48 of these are needed a year, one under each corner of a wash tank that stands on two steel beams.

- The tank's floor is 2.5 mm stainless sheet, its underside 60 mm above the beams, which are 50 mm wide.
- A 3 mm stainless foot pad, 50 mm wide, lies on the beam and takes the fixing screw beside the leg.
- The tank's wet walls meet the floor 21 to 23 mm in from the outer casing on both sides of the corner. The leg may not stand out beyond the casing.
- The full tank weighs 500 kg. On an uneven frame two legs may carry all of it, 2,450 N each.
- Hot alkaline drips run down the tank. The leg's weld must not start rust in the tank's floor.

A leg this short cannot buckle, so the question is how the load enters a thin floor. If the leg stood further in, the walls would hang on 2.5 mm sheet. A 50 mm square tube set flush with the casing's corner lies under both wet walls, and it matches the width of pad and beam.

The tube is 50 x 50 x 2 in stainless 304, the same steel as floor and pad, so the welds need no coat. Its 374 mm² carry 2,450 N at 6.6 MPa on average. The wet walls stand over the tube's hollow, though, and each crosses only one of its sides. Half the load at each crossing, spread by the floor over 7 mm of a 2 mm side, makes 88 MPa, still well below the 210 MPa at which 304 yields.

It is sawn square at both ends to 57 mm, the 60 mm gap less the 3 mm pad, then drilled, TIG welded and passivated with the tank. The fixing screw needs no hole in it: it goes through the pad, where a spanner reaches it.

Its one hole is a vent. Floor and pad close the tube, so without a vent the air heated in it blows through the last seam and can leave a pinhole that takes in acid and drips. The vent is 3 mm wide, at mid-height in one side. The leg is welded on with that side facing out, where a torch reaches it and no wet wall crosses it. The vent is closed by TIG once the seams of the leg and of the walls above it have cooled, and before the tank is passivated.

The model, in build123d, with the vent still open:

```python
"""Tank leg, drawn lying down: x is its height, and the origin is at its middle."""

from math import cos, radians, sin
from build123d import *

CARRIER_TUBE = (50, 50, 2)
BASE_TOP = 140
TANK_Z = 200
PAD_T = 3
VENT_D = 3  # lets hot air out while the ends are welded; closed by TIG last
SIDES = (-1, 1)


def tube(section, length, start=0, end=0):
    """Box section along x about its middle. Its -y face keeps the length; start and end are mitre angles."""
    w, h, wall = section
    with BuildSketch(Plane.YZ) as sketch:
        RectangleRounded(w, h, 2 * wall)
        RectangleRounded(w - 2 * wall, h - 2 * wall, wall, mode=Mode.SUBTRACT)
    extrude(sketch.sketch, length / 2, both=True)
    for s, angle in zip(SIDES, (start, end)):
        if angle:
            split(bisect_by=Plane((s * length / 2, -w / 2, 0), z_dir=(s * cos(radians(angle)), sin(radians(angle)), 0)), keep=Keep.BOTTOM)


section = CARRIER_TUBE
length = TANK_Z - BASE_TOP - PAD_T
start = 0
end = 0

with BuildPart() as part:
    tube(section, length, start, end)
    with Locations((0, 0, section[1] / 2)):  # through one side only, which faces out
        Cylinder(VENT_D / 2, 4 * section[2], mode=Mode.SUBTRACT)

result = part.part
```
